Inside a robot's torso a small vacuum set feeds a suction cup. One carrier holds its four units, so that they can be piped on the bench and fitted together. The datum is the centre of the four mounts.

- Mounts: four rubber mounts, 10 mm in diameter and height, with M3 threads at x ±31, y ±45 mm.
- Pump: 30 x 52 mm, two M3 screws 62 mm apart along its length, 70 g; it vibrates.
- Valve: 18 x 18 mm, and vacuum sensor: 18 x 14 mm; each has two M3 screws 26 mm apart.
- Filter: 17 mm diameter, one central M3 stud, 4 mm long.
- The units weigh 113 g together; their feet are 2 mm thick. Hoses leave from the top.
- Free space: x from -42 to +47, y ±55 mm.
- 20 a year, indoors.

The load is only 113 g, so the layout of the units decides the plate. The pump stands lengthwise on one side. Valve, filter and sensor stand in a row on the other, with the filter in the middle. The smallest gap is about 7 mm, between the pump and the valve's foot. All hose barbs face up and can be reached.

This fits on 78 x 104 mm and leaves at least 3 mm to everything around it, so the plate can shake on its rubber mounts without touching.

It is laser-cut from 3 mm aluminium 5052-H32. That thickness gives an M3 thread six turns, so the units screw straight into the plate and no nuts are needed below, where only 10 mm is free. The threads are tapped in a jig. The four mount holes are 3.4 mm clearance holes, and the corners are rounded to 5 mm.

The model, in OpenSCAD:

```openscad
// Pump plate.

$fn = 96;
eps = 0.01;

CLEAR_3 = 3.4;

function corners(dx, dy, x = 0, y = 0) =
    [for (i = [-1, 1], j = [-1, 1]) [x + i * dx, y + j * dy]];

PUMP_PLATE = [78, 104, 3];
PUMP_MOUNTS = corners(31, 45);
PUMP_PARTS = [  // name, place, half the span of its screws
    ["Pump", [-18, 0], 31],
    ["Valve", [20, 29], 13],
    ["Filter", [20, 0], 0],
    ["Vacuum sensor", [20, -32], 13]
];

// The pump's screws lie along y, the others' along x.
PUMP_SCREWS = [
    for (part = PUMP_PARTS)
        if (part[2] > 0)
            for (s = [-1, 1])
                part[1] + s * part[2] * (part[0] == "Pump" ? [0, 1] : [1, 0])
];

w = PUMP_PLATE[0];
d = PUMP_PLATE[1];
t = PUMP_PLATE[2];
corner_r = 5;

// Holes through the plate.
module drill(points, d) {
    for (p = points)
        translate([p[0], p[1], -eps])
            cylinder(d = d, h = t + 2 * eps);
}

module plate() {
    difference() {
        linear_extrude(t)
            offset(r = corner_r)
                square([w - 2 * corner_r, d - 2 * corner_r], center = true);
        drill(PUMP_MOUNTS, CLEAR_3);
        drill(concat(PUMP_SCREWS, [PUMP_PARTS[2][1]]), 3);
    }
}

plate();
```
